Drivers lift this lid with one thumb to reach the socket of an outdoor charger; it must close again by itself. Opening may take 20 N at most. Datum: socket axis on the cover's face; y up, z outward (mm).

- Surround: front at z 19, round recess 75.6 across at its floor, z 6.5, with gaps 30.9 wide above and below.
- Hinge: fixed 3 mm pin at y 41, z 15.2. The lid swings 182° and comes to rest on a flap above.
- Spring round the pin: coil 4.8 across, x −6.5 to 9. Its fixed foot runs straight back at x −6.5. Its 0.6 mm hook points right at y 33.5, z 13.1.
- Magnet: 10 × 3 at y −38, closing on a boss at z 13.5. The pair pulls with 10 N.
- Seal: 5 mm foam on the lid's inside, pressed by 1.5 on the socket's rim at z 13.

Sun, rain, IP54 when shut. 20,000 a year.

A lid that gets knocked and left in the sun is best made in tough PC, in a black UV-stabilised grade, as plain PC turns brittle outdoors; it must also be V0, which suits a part over a live socket. Injection moulding forms hinge, magnet cup and plate together.

The plate is 2.5 mm thick, flush with the surround at z 19. Its inner face at z 16.5 gives the foam its 1.5 mm of squeeze. The magnet's cup lands on the boss at z 13.5, which stops the lid there.

The lower tab reaches y −50.5, about 91 mm from the hinge, while the magnets pull at 79 mm. Opening takes at most 10 N × 79 / 91 = 9 N. A domed rest, 1.8 mm proud, marks the place for the thumb.

The knuckle is a half shell of 4 mm radius, so the spring drops in from behind. Cheeks about 3.3 mm thick at its ends turn on the pin in 3.2 mm holes, and one has an ear for the spring's hook. A 1.4 mm notch lets the knuckle swing past the spring's foot.

The model, in FreeCAD:

```python
"""Lid."""

import FreeCAD as App
import Part
from FreeCAD import Vector
from math import cos, hypot, pi, radians, sin, sqrt, tan

SKIN = 2.5
DRAFT = 1
SURROUND_R = 50.5
SURROUND_Z = 19
RECESS_Z = 6.5
LID_R = 37.5
TAB_W = 30
LID_PIVOT = (41, 15.2)
KNUCKLE_R = 4
CHEEK = 3.5
LID_PIN = (3, 50)
LID_ARC_Y, LID_ARC_R, LID_LABEL, THUMB_Y, THUMB_R = 51, 31.5, (36, 20.5, 5), -50.5, 7
CATCH_Y = -38
MAGNET = (10, 3)
MAGNET_BOSS = 13.5
CATCH_Z = SURROUND_Z - SKIN - MAGNET[1]
SPRING_WIRE = 0.6
SPRING_R = 2.1
SPRING_X = -6.5
SPRING_ARM = 7.5
HOOK_AT = (LID_PIVOT[0] - SPRING_ARM, LID_PIVOT[1] - SPRING_R)
CORNER_R = 0.001  # least radius of the inside corners, which grows with the draft
SLOPE = tan(radians(DRAFT))


def block(w, y0, y1, z0, z1, x=0):
    """A block, w wide about x."""
    return Part.makeBox(w, y1 - y0, z1 - z0, Vector(x - w / 2, y0, z0))


def rounded(size, z=0, y=0, x=0, grow=0):
    """A rectangle (width, height, corner radius), grown all round."""
    r = size[2] + grow
    dx, dy = size[0] / 2 - size[2], size[1] / 2 - size[2]
    corners = []
    for i, (sx, sy) in enumerate(((1, 1), (-1, 1), (-1, -1), (1, -1))):
        centre = Vector(x + sx * dx, y + sy * dy, z)
        turns = [(i + k) * pi / 2 for k in (0, 0.5, 1)]
        corners.append([centre + Vector(r * cos(a), r * sin(a), 0) for a in turns])
    edges = []
    for i, corner in enumerate(corners):
        edges.append(Part.Arc(*corner).toShape())
        edges.append(Part.makeLine(corner[2], corners[(i + 1) % 4][0]))
    return Part.Wire(edges)


def outline(half, middle=None):
    """A closed wire from its right half: (start, middle, end), with no middle for a line."""

    def flip(v):
        return None if v is None else Vector(-v.x, v.y, v.z)

    first, last = half[0][0], half[-1][2]
    path = [(flip(first), None, first)] + half + [(last, middle, flip(last))]
    path += [(flip(c), flip(b), flip(a)) for a, b, c in reversed(half)]
    return Part.Wire([Part.makeLine(a, c) if b is None else Part.Arc(a, b, c).toShape() for a, b, c in path])


def inside_corner(p, a, b):
    """An arc about p from a to b."""
    middle = (a - p) + (b - p)
    middle.normalize()
    return (a, p + middle * (a - p).Length, b)


def rim_outline(wall, z, inset):
    """The surround's circle with the thumb's bulge, open toward the hinge."""
    big, small = SURROUND_R - 2 - wall, 3 * THUMB_R - wall
    r = big - inset
    centre, thumb = Vector(0, 0, z), Vector(0, THUMB_Y + 3 * THUMB_R, z)
    y = (big**2 + thumb.y**2 - small**2) / (2 * thumb.y)
    p = Vector(sqrt(big**2 - y**2), y, z)
    a = p + (centre - p) * (inset / big)
    b = p + (thumb - p) * (inset / small)
    half = [
        (Vector(r, SURROUND_R, z), None, Vector(r, 0, z)),
        (Vector(r, 0, z), Vector(r * cos(pi / 4), -r * sin(pi / 4), z), a),
        inside_corner(p, a, b),
    ]
    return outline(half, Vector(0, thumb.y - small + inset, z))


def tab_outline(wall, z, inset):
    """The lid's circle with the tab across it."""
    r, x = LID_R - wall, TAB_W / 2 - wall
    y = sqrt(r**2 - x**2)
    centre = Vector(0, 0, z)
    p, q = Vector(x, y, z), Vector(x, -y, z)
    p_side, q_side = p - Vector(inset, 0, 0), q - Vector(inset, 0, 0)
    p_arc, q_arc = p + (centre - p) * (inset / r), q + (centre - q) * (inset / r)
    return outline([
        (Vector(x - inset, LID_PIVOT[0] - inset, z), None, p_side),
        inside_corner(p, p_side, p_arc),
        (p_arc, Vector(r - inset, 0, z), q_arc),
        inside_corner(q, q_arc, q_side),
        (q_side, None, Vector(x - inset, -2 * LID_R, z)),
    ])


def lid_body(wall):
    y, z = LID_PIVOT
    top = SURROUND_Z - wall
    rim, tab = [
        Part.makeLoft([shape(wall, z, CORNER_R), shape(wall, top, CORNER_R + (top - z) * SLOPE)], True, True)
        for shape in (rim_outline, tab_outline)
    ]
    # knuckle, hollow for the spring
    half = TAB_W / 2 - 0.15 - wall
    knuckle = Part.makeCylinder(SPRING_R + 0.55 if wall else KNUCKLE_R, 2 * half, Vector(-half, y, z), Vector(1, 0, 0))
    knuckle.rotate(Vector(0, y, z), Vector(1, 0, 0), 75)  # its seam lies within the body
    return rim.common(tab).fuse(knuckle)


def cross_hole(r, at):
    """A hole along x at (y, z)."""
    return Part.makeCylinder(r, 2 * TAB_W, Vector(TAB_W, *at), Vector(-1, 0, 0))


lid = lid_body(0)

# ear for the spring's hook
ear = [(-2.3, SPRING_R), (-2, -1.7), (SPRING_ARM, -1.7), (SPRING_ARM, SPRING_R)]
ear = [Vector(TAB_W / 2 - CHEEK, HOOK_AT[0] + y, HOOK_AT[1] + z) for y, z in ear]
ear = Part.Face(Part.makePolygon(ear + ear[:1])).extrude(Vector(CHEEK - 0.15, 0, 0))
lid = lid.fuse(ear).removeSplitter()

hollow = lid_body(SKIN).fuse(block(TAB_W, 0, SURROUND_R, 0, LID_PIVOT[1]))
for s in (1, -1):  # cheeks for the pin and the spring
    size = (CHEEK + 0.4, 21, 0.5)
    y, x = HOOK_AT[0] + 7.5, s * (TAB_W - CHEEK + 0.4) / 2
    cheek = Part.makeLoft([
        rounded(size, SURROUND_Z, y, x),
        rounded(size, RECESS_Z, y, x, (RECESS_Z - SURROUND_Z) * SLOPE),
    ], True, True)
    hollow = hollow.cut(cheek)
lid = lid.cut(hollow)

lid = lid.cut(cross_hole(LID_PIN[0] / 2 + 0.1, LID_PIVOT))
lid = lid.cut(cross_hole(SPRING_WIRE / 2 + 0.15, HOOK_AT))

# the knuckle is notched to swing past the spring's foot
y, z = LID_PIVOT
lid = lid.cut(block(1.4, y + 1.2, y + KNUCKLE_R, z, z + KNUCKLE_R, SPRING_X))

# cup for the magnet
at = Vector(0, CATCH_Y, CATCH_Z)
cup = Part.makeCone(MAGNET_BOSS / 2, MAGNET_BOSS / 2 + MAGNET[1] * SLOPE, MAGNET[1], at)
cup = cup.cut(Part.makeCylinder((MAGNET[0] + 0.1) / 2, MAGNET[1], at))
lid = lid.fuse(cup)

# thumb rest
r = 3 * THUMB_R - 0.3
thumb = Part.makeSphere(13.8, Vector(0, THUMB_Y + 4, SURROUND_Z - 12))
thumb = thumb.common(Part.makeCone(r + 4 * SLOPE, r, 4, Vector(0, THUMB_Y + 3 * THUMB_R, SURROUND_Z - 1)))
lid = lid.fuse(thumb).removeSplitter()

# two arcs and the label field
for y in (LID_ARC_Y, -LID_ARC_Y):
    at = Vector(0, y, SURROUND_Z - 0.6)
    lid = lid.cut(Part.makeCylinder(LID_ARC_R + 0.6, 0.6, at).cut(Part.makeCylinder(LID_ARC_R - 0.6, 0.6, at)))
lid = lid.cut(Part.Face(rounded(LID_LABEL, SURROUND_Z)).extrude(Vector(0, 0, -0.6)))

result = lid.removeSplitter()
Part.show(result)
```
